Cover for a toothed belt drive on the flat right side of a robot's wrist fork; 400 a year.

Datum: the front pulley's axis on the fork's face; x runs back along the fork.
- The fork's face is rounded, radius 47 at x = 0 and radius 35 at x = 180.
- Pulleys at x = 0 and 158, up to Ø29.6, standing 14.5 mm out. The belt loop is 26.6 mm wide and reaches 12.75 mm out.
- A Ø26 idler swings 2.5 mm about a point at x = 118, 10 mm below the axis, and reaches 12.75 mm out.
- M4 threads at (-33, 0), (0, ±33), (100, ±25) and (193, ±19).
- A gauge with a Ø15 cap stands at x = 28.3, 28.3 mm above the axis, reaches 27 mm out, and must be reached with the cover on.
- A gasket, 0.8 mm when squeezed, lies between.

The wrist goes into machine openings: keep the cover within 22 mm of the fork, without sharp shoulders. IP65, spatter, knocks.

A thin pressing would dent into the belt, and 400 a year doesn't pay for a die-casting tool. I mill the cover from 6061-T6 plate on both sides, tumble it and paint it.

It follows the fork's outline and is 19 mm thick, 19.8 with the gasket. Above the first 3 mm its sides lean in at 30°, so it slides off the edge of an opening.

Inside, metal is removed only where something turns. The belt's pocket is 28.6 mm wide and 12.7 deep, the pulleys' rooms are Ø32 and 14.5 deep, and the idler's room is Ø33, which covers its whole swing. With the gasket that leaves about 0.8 mm over each part. At least 4.5 mm of metal lies above the rooms, and about 2 mm between the idler's room and the sloping side. The rest stays solid and backs the gasket.

The seven screws sink in Ø8 holes onto 5 mm of metal. A Ø17 hole lets the gauge's cap through. The cap stands 7.2 mm above the cover, so fingers can turn it, but the edge of an opening can still catch on it. The shallow ring on the outside has no function.

CAD program (build123d, mm):

```python
"""Right cover. z = 0 is its gasket face, 0.8 mm off the fork's face, and z points away from the fork; x runs back from the front pulley's axis, and y points down."""

import math
from functools import cache
from typing import NamedTuple
from build123d import *

LEAD_IN = 0.8
FORK_HUB = 47
FORK_TAIL = 35
FORK_WAIST = 700
FORK_LENGTH = 180
BELT_ROOM = 28.6
PULLEY_ROOM = 32
A5_GAUGE_AT = (40, -45)
COVER_THICK, COVER_SLOPE, COVER_POCKET, COVER_ROOM, KIDNEY_R, KIDNEY_DEPTH = 19, 16, 12.7, 14.5, 32, 5
COVER_SLOT, COVER_RING = (9, 2), (44, 50, 1)  # a slot that only the fork's left cover has: width and depth; the ring on this one: diameters and depth
KIDNEY_SWEEP = 12
KIDNEY_WIDTH = 9
A6_CROSS = 158
IDLER_D = 26
IDLER_THROW = 2.5
A6_IDLER = (118, 10)
GAUGE_KNURL = (15, 20)
NOTCH_FLOOR = 0.1
PITCH = {3: 0.5, 4: 0.7, 5: 0.8, 6: 1, 8: 1.25, 10: 1.5, 12: 1.5, 14: 1.5, 16: 2, 40: 1.5}
CLEARANCE = {3: 3.4, 4: 4.5, 5: 5.5, 6: 6.6, 8: 9, 10: 11}
WAYS = {"+X": (1, 0, 0), "-X": (-1, 0, 0), "+Y": (0, 1, 0), "-Y": (0, -1, 0), "+Z": (0, 0, 1), "-Z": (0, 0, -1)}
CUT = Mode.SUBTRACT


def facing(way, x=0, y=0, z=0, turn=0):
    """The plane through a point that looks along an axis, turned about it."""
    normal = Vector(WAYS[way])
    across = Vector(0, 1, 0) if "X" in way else Vector(1, 0, 0)
    return Plane((x, y, z), across.rotate(Axis((0, 0, 0), normal), turn), normal)


def polar(r, angle):
    return r * math.cos(math.radians(angle)), r * math.sin(math.radians(angle))


def outline(points, plane=Plane.XY):
    """A face from corners (u, v); a third number rounds the corner, or chamfers it if it is negative."""
    spots, runs = [Vector(p[0], p[1]) for p in points], []
    for k, (p, spot) in enumerate(zip(points, spots)):
        size = p[2] if len(p) > 2 else 0
        a, b = (spots[k - 1] - spot).normalized(), (spots[(k + 1) % len(spots)] - spot).normalized()
        half = math.radians(a.get_angle(b)) / 2
        back = size / math.tan(half) if size > 0 else -size
        crown = spot + (a + b).normalized() * (size / math.sin(half) - size) if size > 0 else None
        runs.append((spot + a * back, crown, spot + b * back))
    edges = []
    for (start, crown, end), following in zip(runs, runs[1:] + runs[:1]):
        if (end - start).length > 1e-6:
            edges.append(Edge.make_line(start, end) if crown is None else Edge.make_three_point_arc(start, crown, end))
        if (following[0] - end).length > 1e-6:
            edges.append(Edge.make_line(end, following[0]))
    return Face(Wire(edges)).moved(plane.location)


def two_circles(r1, r2, length, hollow=0, plane=Plane.XY):
    """Two circles along u, joined by tangents or by arcs of radius hollow."""
    if hollow:
        u = ((r1 + hollow) ** 2 - (r2 + hollow) ** 2 + length**2) / (2 * length)
        centre = Vector(u, math.sqrt((r1 + hollow) ** 2 - u * u))
        a, b = centre.normalized(), (centre - Vector(length, 0)).normalized()
    else:
        a = b = Vector((r1 - r2) / length, math.sqrt(1 - ((r1 - r2) / length) ** 2))
    p, q = a * r1, Vector(length, 0) + b * r2
    top = Edge.make_three_point_arc(p, centre - (a + b).normalized() * hollow, q) if hollow else Edge.make_line(p, q)
    ends = [Edge.make_three_point_arc(s, tip, (s.X, -s.Y)) for s, tip in ((q, (length + r2, 0)), (p, (-r1, 0)))]
    return Face(Wire([top, ends[0], top.mirror(Plane.XZ), ends[1]])).moved(plane.location)


class Holes(NamedTuple):
    """Like holes that go down from a seat. kind: drill, tap, ream, flat (flat floor), seat (a fit with a lead-in), face (stock above the seat), groove (in a face), undercut (in a bore), slot (a face from one spot to the other) or notch (a V along the seat's x)."""
    seat: Plane
    spots: list
    d: float
    depth: float
    kind: str = "drill"
    through: bool = False
    cored: float = 0  # diameter that is open before the cut; of a groove, its inner one
    above: float = 0  # metal that stands above the seat
    point: float = 0.36  # of the drill, as a share of its radius


def bore(seat, d, depth, kind="seat", **more):
    return Holes(seat, [(0, 0)], d, depth, kind, **more)


def tapped_depth(holes):
    """How deep the tap drill goes."""
    return holes.depth + (0 if holes.through else 3 * PITCH[holes.d])


def machine(cuts):
    """Cuts the holes, seats and faces of a table from the piece being built."""
    tools = []
    for h in cuts.values():
        r, top = h.d / 2, 0 if h.kind == "undercut" else h.above + 0.5
        if h.kind == "notch":
            half = h.depth + top
            vee = Solid.extrude_taper(two_circles(half, half, h.d, plane=Plane(origin=(-r, 0, top))), (0, 0, NOTCH_FLOOR / 2 - half), 45)
            tools += [vee.moved(h.seat.location * Pos(*spot)) for spot in h.spots]
            continue
        if h.kind == "slot":
            (start, _), (end, _) = h.spots
            tools.append(Solid.extrude(two_circles(r, r, end - start, plane=Plane(origin=(start, 0, 0))), (0, 0, top)).moved(h.seat.location))
            continue
        if h.kind == "tap" and not h.through:
            core = r - PITCH[h.d] / 2
            shape = [(r, top), (r, -h.depth), (core, -h.depth), (core, -tapped_depth(h)), (0, -tapped_depth(h) - h.point * core)]
        elif h.kind == "seat":
            lead = min(LEAD_IN, h.d / 50)
            shape = [(r + lead, top), (r + lead, 0), (r, -lead), (r, -h.depth), (0, -h.depth)]
        else:
            point = h.point * r if h.kind in ("drill", "ream") and not h.through else 0
            shape = [(r, top), (r, -h.depth), (0, -h.depth - point)]
        section = [(h.cored / 2, top), *shape[:2], (h.cored / 2, -h.depth)] if h.kind == "groove" else [(0, top), *shape]
        tool = Solid.revolve(outline(section, Plane.XZ), 360, Axis.Z)
        tools += [tool.moved(h.seat.location * Pos(*spot)) for spot in h.spots]
    if tools:
        add(tools, mode=CUT)


def fork_outline(inset=0.0, plane=Plane.XY):
    return two_circles(FORK_HUB - inset, FORK_TAIL - inset, FORK_LENGTH, FORK_WAIST + inset, plane)


RIGHT_COVER_SCREWS = [(-33, 0), (0, 33), (0, -33), (100, 25), (100, -25), (193, 19), (193, -19)]
LEFT_COVER_SCREWS = [(140, 20), (140, -20)]


def belt_pocket(length):
    return two_circles(BELT_ROOM / 2, BELT_ROOM / 2, length)


def cover_slot(width):
    """A slot between two screws of the fork's left cover; this cover has none."""
    x, half = LEFT_COVER_SCREWS[0]
    return two_circles(width / 2, width / 2, 2 * half, plane=Plane(COVER_TOP.location * Pos(x, -half) * Rot(0, 0, 90)))


def kidney(angle, plane=Plane.XY, width=KIDNEY_WIDTH):
    with BuildSketch(plane) as pocket:
        SlotArc(Edge.make_circle(KIDNEY_R, start_angle=angle - KIDNEY_SWEEP, end_angle=angle + KIDNEY_SWEEP), width)
    return pocket.sketch


COVER_TOP = facing("+Z", z=COVER_THICK)
RIGHT_COVER_SEAT = 5


def cover_cuts(span, idler, screws, seat):
    return {"pulley rooms": Holes(facing("-Z"), [(0, 0), (span, 0)], PULLEY_ROOM, COVER_ROOM, "flat"), "idler room": Holes(facing("-Z"), [(idler[0], -idler[1])], IDLER_D + 2 * IDLER_THROW + 2, COVER_POCKET, "flat"),
            "screw seats": Holes(COVER_TOP, screws, 8, COVER_THICK - seat, "flat"), "screws": Holes(facing("+Z", z=seat), screws, CLEARANCE[4], seat, through=True)}


RIGHT_COVER_CUTS = {**cover_cuts(A6_CROSS, A6_IDLER, RIGHT_COVER_SCREWS, RIGHT_COVER_SEAT), "hub ring": bore(COVER_TOP, COVER_RING[1], COVER_RING[2], "groove", cored=COVER_RING[0]),
                    "way to the A5 gauge": Holes(facing("-Z"), [polar(A5_GAUGE_AT[0], -A5_GAUGE_AT[1])], GAUGE_KNURL[0] + 2, COVER_THICK, through=True)}


def fork_cover(length, cuts, kidneys=()):
    with BuildPart() as cover:
        extrude(fork_outline(), COVER_THICK - COVER_SLOPE, dir=(0, 0, 1))
        extrude(fork_outline(plane=COVER_TOP.offset(-COVER_SLOPE)), COVER_SLOPE, dir=(0, 0, 1), taper=30)
        extrude(belt_pocket(length), COVER_POCKET, dir=(0, 0, 1), mode=CUT)
        for angle in kidneys:
            extrude(kidney(angle, COVER_TOP), KIDNEY_DEPTH, dir=(0, 0, -1), mode=CUT)
        if kidneys:
            extrude(cover_slot(COVER_SLOT[0]), COVER_SLOT[1], dir=(0, 0, -1), mode=CUT)
        machine(cuts)
    return cover.part


@cache
def make_right_cover():
    return fork_cover(A6_CROSS, RIGHT_COVER_CUTS)


result = make_right_cover()
```
